Wanted: the fixed abutment for a belt-tensioning screw on a robot's forearm, 10 a year.

It bridges two aluminium rails, each 12 mm wide, with centres 84 mm apart. Each rail has an M5 thread in its top, and both threads lie on one line across the forearm. Midway between the rails, an M5 set screw runs along the forearm and pushes on the end of the motor's plate. That end is 8 mm high from the rails' tops, and the screw should meet it 5 mm up. A thin nut locks the screw.

Reckon with 300 N on the screw. The belt cover leaves 28 mm of height above the rails. The screw is set again at each belt change, so its thread must last.

A short beam with one thread in the middle can be cut from stock. I use 12 mm square S235 bar, 96 mm long, which ends flush with the outer faces of the rails. Steel keeps the M5 thread sound through repeated setting.

The load bends the bar along the forearm. 300 N in the middle of an 84 mm span gives 6.3 N m. The set screw's hole leaves 7 of the 12 mm in height, so the section modulus is 7 × 12² / 6 = 168 mm³ and the stress is about 38 MPa.

That hole lies 5 mm above the underside, off the bar's middle, to meet the plate's edge. It is tapped through all 12 mm, and the flat side of the bar gives the lock nut its seat. Two Ø5.5 holes, 84 mm apart, take the screws into the rails.

The part in CadQuery (millimetres):

```python
"""Jack bar."""

import cadquery as cq

CLEAR = {3: 3.4, 4: 4.5, 5: 5.5, 6: 6.6, 8: 9, 10: 11, 12: 13.5, 16: 17.5}
RAIL_Y = 42
RAIL_W = 12
JACK_BAR = 12
JACK_H = 5

bar = (
    cq.Workplane("XY")
    .box(JACK_BAR, 2 * RAIL_Y + RAIL_W, JACK_BAR, centered=(True, True, False))
    .faces(">Z")
    .workplane(origin=(0, 0, 0))
    .pushPoints([(0, -RAIL_Y), (0, RAIL_Y)])
    .hole(CLEAR[5])
)
jack_hole = (
    cq.Workplane("YZ", origin=(0, 0, JACK_H))
    .circle(5 / 2)
    .extrude(JACK_BAR, both=True)
)

result = bar.cut(jack_hole)
```
